Behind a router's carriage plate, 254 mm wide, this shelf carries the cross drive. From the plate's rear face and centre line, the pinion's axis is at y 161.5. The pinion is 41 mm across, hangs through the shelf and pushes sideways with 880 N. Its teeth are helical, so it also pushes up or down with 312 N. The drive's M8 pivot screws, 13 mm long, stand at x ±70 beside it, and its spring block's M6 screws at x -74, y 29.5 and 69.5. M12 switches stand at x ±99, y 86.5. A chain arm hangs from M6 screws at x -48, y 160 and 180, and a pinion guard from M5 at x ±23.5, y 189. A 32 mm cable bundle rises at x 105, y 205. A 4 mm switch lead passes through the shelf at x 34, y 10, and four 4 mm oil tubes at x -34, y 10. The hood's rear sheet lies at y 228.5, with M5 screws at x -100 and 60. Sixty are needed a year.

The pinion's push acts 161.5 mm behind the plate and tries to turn the shelf sideways with 142 N m. A flat plate as wide as the carriage is very stiff that way. Six M6 threads in its front edge hold it; the outer two are 224 mm apart and could take the moment alone at about 630 N each. The pinion's 312 N up or down bends the shelf its weak way with 50 N m. There the screws have only half the plate's thickness, 7.5 mm, as a lever: 6.7 kN over all six, or 1.1 kN each. A tightened M6 of grade 8.8 clamps with about 9 kN, so they hold.

I mill it from 6061 plate, 15 mm thick. That takes the 13 mm pivot threads and leaves 4.5 mm of metal on each side of the edge threads.

A 54 mm hole lets the pinion through. It is set 2 mm to the rear, where the pinion goes when it backs off. The rear corner is cut out from x 84 and y 178 for the cables, so they can be laid in from the side. Two small holes near the plate pass a switch lead and oil tubes.

The part in FreeCAD (millimetres):

```python
"""Motor shelf."""

import FreeCAD as App
import Part
from FreeCAD import Vector

SEAT_STOCK, SKIM = 3.5, 0.5  # milled off the rails' seats; off the seats' edges
WALL_Z = 580
COVER_T = 1.5
HG25 = dict(w=23, h=22, hole=7, sink=(11, 9), block=(48, 84, 40), steel=58, under=5.5, bolts=(35, 35), thread=(6, 8))
COARSE = {3: 0.5, 4: 0.7, 5: 0.8, 6: 1, 8: 1.25, 10: 1.5, 20: 2.5}
RAIL_SEAT = (25 - SKIM, 13.5)
GANTRY = Vector(0, 520, WALL_Z + RAIL_SEAT[1] + HG25["block"][2])
OIL_WAY_D = 13
BEAM_D = 120
X_RAIL_SEAT = (25 - SKIM, 15 - SEAT_STOCK)
X_PINION_Y = 50
X_SWITCH = (99, -25)
EAR_Y = 70
PINION_WAY = 54
GUARD_SCREWS = [(27.5, -23.5), (27.5, 23.5)]
SPRING_X = 112
ABUTMENT_Y = 74
ABUTMENT_BOLTS = 40
HEAD = GANTRY + Vector(-240, -BEAM_D / 2 - X_RAIL_SEAT[1] - HG25["block"][2], 225)
BEAM_IN_HEAD = GANTRY - HEAD
HEAD_W = 254
SHELF_T = 15
SHELF_NOTCH, SHELF_WAY, SHELF_OIL_WAY, SHELF_SCREWS = (84, 178), (34, 10), (-34, 10), (-112, -60, -20, 20, 60, 112)
REDUCER_Y = X_PINION_Y + BEAM_IN_HEAD.y
ARM_SCREWS = [(-48, 160), (-48, 180)]
HOOD_REAR = 230
HOOD_SCREWS = (-100, 60)
REAR = Vector(0, 1, 0)
FRONT = Vector(0, -1, 0)
SIDES = (1, -1)


def span(size, middle=0):
    return middle - size / 2, middle + size / 2


def block(x, y, z):
    return Part.makeBox(x[1] - x[0], y[1] - y[0], z[1] - z[0], Vector(x[0], y[0], z[0]))


def rod(d, z0, z1, at=((0, 0),)):
    return [Part.makeCylinder(d / 2, z1 - z0, Vector(x, y, z0)) for x, y in at]


def slab(x, y, z, radius):
    """A plate with round corners."""
    plate = block(x, y, z)
    return plate.makeFillet(radius, [e for e in plate.Edges if e.BoundBox.ZLength > 0.001])


def holes(shape, out, points, d, depth):
    """Holes into the face that looks along out."""
    return shape.cut([Part.makeCylinder(d / 2, depth, p, -out) for p in points])


def blind(shape, out, points, d, depth):
    """Drilled holes that end in the drill's point."""
    shape = holes(shape, out, points, d, depth)
    return shape.cut([Part.makeCone(d / 2, 0, 0.3 * d, p - out * depth, -out) for p in points])


def tapped(shape, out, points, d, depth):
    """Blind threads, drilled three pitches deeper."""
    shape = blind(shape, out, points, round(d - COARSE[d], 1), depth + 3 * COARSE[d])
    return holes(shape, out, points, d, depth)


rear = HOOD_REAR - COVER_T
part = block(span(HEAD_W), (0, rear), (0, SHELF_T))
part = part.cut(slab((SHELF_NOTCH[0], HEAD_W), (SHELF_NOTCH[1], 2 * rear), (0, SHELF_T), 12))  # cable way
part = part.cut(
    rod(PINION_WAY, 0, SHELF_T, [(0, REDUCER_Y + 2)])
    + rod(5, 0, SHELF_T, [(y, REDUCER_Y + x) for x, y in GUARD_SCREWS])
    + rod(9, 0, SHELF_T, [SHELF_WAY])
    + rod(OIL_WAY_D, 0, SHELF_T, [SHELF_OIL_WAY])
    + rod(8, 0, SHELF_T, [(s * EAR_Y, REDUCER_Y) for s in SIDES])
    + rod(6, 0, SHELF_T, [(-ABUTMENT_Y, y) for y in span(ABUTMENT_BOLTS, REDUCER_Y - SPRING_X)] + ARM_SCREWS)
    + rod(12, 0, SHELF_T, [(s * X_SWITCH[0], X_SWITCH[1] + BEAM_IN_HEAD.y) for s in SIDES])
)
part = tapped(part, FRONT, [Vector(x, 0, SHELF_T / 2) for x in SHELF_SCREWS], 6, 19)
part = tapped(part, REAR, [Vector(x, rear, SHELF_T / 2) for x in HOOD_SCREWS], 5, 11)

result = part.removeSplitter()
Part.show(result)
```
